We need a cross pin for a drone's leg hinge. It has two jobs: to locate the two cheeks that carry the leg, and to stop the leg when it is folded up.

The pin lies in an aluminium block with two ears. Each ear is 4 mm thick with a 4 mm hole, and their outer faces are 22 mm apart. A 2 mm cheek lies flat against each outer face and has a reamed 3 mm hole in line. The pin must stay in the block when a cheek is taken off for repair, and the cheek should slide on by hand without slack. The folded leg's root meets the pin midway between the ears.

On a hard landing each cheek loads the pin with about 160 N. It lives outdoors and should be light. 4,000 a year.

Two fits are asked for on one axis: tight in the ears, sliding in the cheeks. So the pin is stepped. The body is 4.02 mm, a press fit in the 4 mm holes, and each end is a 2.98 mm dowel with 0.02 mm of play in its cheek.

The body is 21.8 mm long, so each shoulder ends 0.1 mm inside the ear's face and can't hold the cheek off it. Over both dowels the pin is 26 mm, flush with the outsides of the cheeks.

At 160 N a dowel sees 160 / 7.0 mm² = 23 MPa in shear. With the force 1.1 mm from the shoulder, bending adds about 70 MPa. Aluminium 7075-T6 yields near 500 MPa, which leaves room for worse landings at a third of steel's weight. The pin is turned and then anodised against weather. Chamfers of 0.3 mm on the ends and the body's edges lead it into its holes.

The part in CadQuery (millimetres):

```python
"""Stop pin."""

import cadquery as cq

LEAD_IN = 0.3
GAP = 22
STOP_D = 4
STOP_PRESS, STOP_BODY_L, STOP_SPIGOT_D, STOP_PLAY = 0.02, GAP - 0.2, 3, 0.02  # pressed through the ears, and a dowel in each reamed cheek
CHEEK_T = 2

body = (
    cq.Workplane("XY")
    .cylinder(STOP_BODY_L, (STOP_D + STOP_PRESS) / 2)
    .edges("%CIRCLE")
    .chamfer(LEAD_IN)
)
spigot = (
    cq.Workplane("XY")
    .cylinder(GAP + 2 * CHEEK_T, (STOP_SPIGOT_D - STOP_PLAY) / 2)
    .edges("%CIRCLE")
    .chamfer(LEAD_IN)
)
pin = body.union(spigot)

result = pin
```
